An electric cylinder for a heavy robot hangs and swings on this piece, which also holds its ball screw endways. Take the crossing of screw axis and swing axis as datum. Two bronze bushes, 45 mm in bore and 35 long, begin 80.2 mm to each side. The cylinder's barrel, 112 mm square, butts on at 45 mm forward, and a belt housing with a 104 mm pilot bore at 25 mm back; M10 screws at ±44 mm pass from one to the other. The screw runs in two taper roller bearings, 40 x 90 x 25.25, with an 8 mm seal behind the rear one, and they need grease. A ring of 90 mm, pressed 8 mm deep into the block's front, centres the barrel. A belt tensioner is screwed to the side that faces the motor, with two M8 screws at ±62 mm, 8 mm forward. Thrust peaks at 116 kN both ways. Each robot has two such cylinders, both between cast walls 168 mm apart, and the yearly number is 200.

All the thrust passes from the screw's bearings to the two trunnions, so I make them one piece, milled from solid C45. Welded or screwed-in trunnions would put a joint at the worst place.

Each trunnion takes 58 kN at the middle of its bush, 17.7 mm from the block: 1.03 kN m, or 115 MPa in 45 mm. The bush sees 58,000 / (45 × 35) = 37 MPa.

Inside, a web 10 mm thick stands between two 90 mm seats. Each bearing's outer ring backs onto it, so it takes thrust both ways, with 116,000 / (π × 90 × 10) = 41 MPa of shear. Its 76 mm bore leaves a land of 7 mm, and a nipple feeds grease in between the bearings. The rear seat is deep enough for the seal as well.

The body is 160 mm wide, which leaves 4 mm to each wall, and 112 mm high like the barrel. M12 threads in the trunnions' ends serve for lifting the cylinder.

The model, in CadQuery:

```python
"""Bearing block."""

import cadquery as cq

PITCH = {6: 1, 8: 1.25, 12: 1.75}
TAP_DRILL = {6: 5, 8: 6.8, 12: 10.2}
CLEARANCE = {10: 11}
DRILL_POINT = 0.3  # height of a 118 degree point, in diameters
PRESS = 0.05  # comes off the seat of a bought ring, bush or seal
EDGE = 1  # lead-in chamfers
BARREL = 112
PORTS = 44
BLOCK_W, BLOCK_Z, BLOCK_WEB, BLOCK_WEB_D, BLOCK_PILOT = 160, (-25, 45), (5, 15), 76, (104, 5)
THRUST_BEARING = (40, 90, 25.25)
STUD_D = 45
STUD_PLAY = 0.12
BUSH_L = 35
TENSION_SCREWS = (62, -8)


def tapped(face, spots, size, thread, depth=None):
    """Tools for tapped holes into a face, each with its thread and drill point."""
    r = TAP_DRILL[size] / 2
    depth = depth or thread + 3 * PITCH[size]
    tool = (
        cq.Workplane("XZ")
        .polyline([
            (0, 0),
            (size / 2, 0),
            (size / 2, -thread),
            (r, -thread),
            (r, -depth),
            (0, -depth - DRILL_POINT * 2 * r),
        ])
        .close()
        .revolve(360, (0, 0, 0), (0, 1, 0))
        .val()
    )
    return cq.Workplane(face).pushPoints(spots).eachpoint(lambda loc: tool.moved(loc), True)


STUD_END = BLOCK_W / 2 + BUSH_L
BLOCK_TOP = cq.Plane((0, BARREL / 2, 0), (1, 0, 0), (0, 1, 0))  # toward the motor
NIPPLE_FACE = cq.Plane((0, -BARREL / 2, 0), (1, 0, 0), (0, -1, 0))

top, bottom = BLOCK_Z[1], BLOCK_Z[0] - BLOCK_PILOT[1]

block = (
    cq.Workplane("XY", origin=(0, 0, BLOCK_Z[0]))
    .rect(BLOCK_W, BARREL)
    .extrude(BLOCK_Z[1] - BLOCK_Z[0])
    .faces(">Z")
    .workplane(origin=(0, 0, 0))
    .rect(2 * PORTS, 2 * PORTS, forConstruction=True)
    .vertices()
    .hole(CLEARANCE[10])
)

studs = (
    cq.Workplane("YZ", origin=(-STUD_END, 0, 0))
    .circle((STUD_D - STUD_PLAY) / 2)
    .extrude(2 * STUD_END)
    .faces("<X or >X")
    .edges()
    .chamfer(EDGE)
)

pilot = (
    cq.Workplane("XY", origin=(0, 0, bottom))
    .circle((BLOCK_PILOT[0] - 0.1) / 2)
    .extrude(BLOCK_PILOT[1])
)

# a bearing seat from either side of the web, each with a lead-in
seat_r = (THRUST_BEARING[1] - PRESS) / 2
seats = (
    cq.Workplane("XZ")
    .polyline([
        (0, bottom),
        (seat_r + EDGE, bottom),
        (seat_r, bottom + EDGE),
        (seat_r, BLOCK_WEB[0]),
        (BLOCK_WEB_D / 2, BLOCK_WEB[0]),
        (BLOCK_WEB_D / 2, BLOCK_WEB[1]),
        (seat_r, BLOCK_WEB[1]),
        (seat_r, top - EDGE),
        (seat_r + EDGE, top),
        (0, top),
    ])
    .close()
    .revolve(360, (0, 0, 0), (0, 1, 0))
)

block = block.union(studs).union(pilot).cut(seats)

# lifting
for way in (1, -1):
    stud_face = cq.Plane((way * STUD_END, 0, 0), (0, 1, 0), (way, 0, 0))
    block = block.cut(tapped(stud_face, [(0, 0)], 12, 20))

# tension block
x, y = TENSION_SCREWS
block = block.cut(tapped(BLOCK_TOP, [(-x, y), (x, y)], 8, 17))

# nipple
block = block.cut(
    tapped(NIPPLE_FACE, [(0, sum(BLOCK_WEB) / 2)], 6, 10, (BARREL - BLOCK_WEB_D) / 2 + 1)
)

result = block
```
